Two wrist joints of a robot are each driven through two spur stages. This shaft links the stages and is the same for both. Positions are from the inner face of the first bearing.

- Bearings: two tapered roller bearings, 20 mm bore and 15.25 mm wide, with their inner faces at 0 and 67 mm.
- Input: a wheel with a 28 mm bore and an 8 mm keyway, from 46 to 64 mm.
- Output: it drives gears of module 3, with 20° teeth from 4 to 40 mm and a profile shift of −0.3. One joint has an 83-tooth gear at 142.5 mm centres, the other a 30-tooth gear at 63 mm.
- Centres can't be adjusted, and play at the output mesh should stay near 0.03 mm.
- Torque: 150 Nm, with peaks of 320 Nm in both directions.
- It runs in oil.

100 a year.

Both centre distances leave room for 12 teeth. So few would be undercut, and the shift that avoids it is (17 − 12) / 17 = 0.29. I use +0.3, which also matches the mating gears.

The root is then only 30.3 mm across, too thin for a separate pinion on a shaft, so the teeth are cut into the shaft itself. They are 38 mm wide and overlap the mating gear by 1 mm at each end. At peak, the tooth force of 320 / 0.018 = 18 kN bends the 30.3 mm core with 18,000 × 30 × 52 / 82 / 2,730 = 125 MPa, taking the bearings' middles as 82 mm apart.

A 30 mm collar stops the wheel, whose seat is 28.05 mm for a shrink fit, with a key as well. The blank is turned from 16MnCr5, hobbed and case-hardened, then its seats and flanks are ground. Grinding in steps of 0.01 mm in tooth thickness lets each gear case take the shaft that gives the right play.

The part in CadQuery (millimetres):

```python
"""Countershaft."""

import math
import cadquery as cq

LIGHT_GRIP = 0.015  # of thin rings, and of what is drawn off again
MESH_PLAY = 0.03  # backlash of each output mesh of the wrist; the runout of two ground gears takes 0.015 of it


def polar(radius, angle):
    return (radius * math.cos(math.radians(angle)), radius * math.sin(math.radians(angle)))


def gear(module, teeth, z0, z1, shift, backlash):
    """Involute spur teeth of 20 degrees from z0 to z1, one tooth on +x."""
    pressure = math.radians(20)
    radius = module * teeth / 2
    base, top = radius * math.cos(pressure), module * (teeth + 2 + 2 * shift) / 2
    root = top - 2.25 * module
    thickness = module * (math.pi / 2 + 2 * shift * math.tan(pressure)) - backlash

    def half(r):
        roll = math.acos(min(base / r, 1))
        return math.degrees(thickness / 2 / radius + math.tan(pressure) - pressure - math.tan(roll) + roll)

    radii = [base + (top - base) * share for share in (0, 0.15, 0.4, 0.7, 1)]
    step = 360 / teeth
    outline = cq.Workplane("XY", origin=(0, 0, z0)).moveTo(*polar(root, -half(base)))
    for k in range(teeth):
        rising = [polar(r, k * step - half(r)) for r in radii]
        falling = [polar(r, k * step + half(r)) for r in reversed(radii)]
        if k > 0:
            outline = outline.lineTo(*polar(root, k * step - half(base)))
        outline = (
            outline.lineTo(*rising[0])
            .spline(rising[1:], includeCurrent=True)
            .lineTo(*falling[0])
            .spline(falling[1:], includeCurrent=True)
            .lineTo(*polar(root, k * step + half(base)))
        )
    return outline.close().extrude(z1 - z0)


COUNTER_BEARING = (20, 47, 15.25)
CASE_DEPTH = 67
COUNTER_SEAT = 28
COUNTER_KEY, KEY_HEIGHT = (8, 18), 7
PINION_Z0, PINION_Z1 = 3, 41
WHEEL_Z0 = 46
EDGE = 0.4  # chamfer on each outer corner

journal = (COUNTER_BEARING[0] + LIGHT_GRIP) / 2
seat = (COUNTER_SEAT + 0.05) / 2  # the wheel is shrunk on, and grips with 400 N m
shoulder, collar = 27 / 2, 30 / 2
start, end = -15, CASE_DEPTH + 15

# Points (radius, z)
shaft = (
    cq.Workplane("XZ")
    .polyline([
        (0, start),
        (journal - EDGE, start), (journal, start + EDGE), (journal, 0),
        (shoulder - EDGE, 0), (shoulder, EDGE), (shoulder, PINION_Z1),
        (collar, PINION_Z1), (collar, WHEEL_Z0 - EDGE), (collar - EDGE, WHEEL_Z0),
        (seat, WHEEL_Z0), (seat, CASE_DEPTH - EDGE), (seat - EDGE, CASE_DEPTH),
        (journal, CASE_DEPTH), (journal, end - EDGE), (journal - EDGE, end),
        (0, end),
    ])
    .close()
    .revolve(360, (0, 0, 0), (0, 1, 0))
)

pinion = gear(3, 12, PINION_Z0, PINION_Z1, 0.3, MESH_PLAY / 2)

keyway = (
    cq.Workplane(cq.Plane((COUNTER_SEAT / 2 - 4, 0, 56), (0, 0, 1), (1, 0, 0)))
    .slot2D(COUNTER_KEY[1], COUNTER_KEY[0])
    .extrude(KEY_HEIGHT)
)

result = shaft.union(pinion).cut(keyway)
```
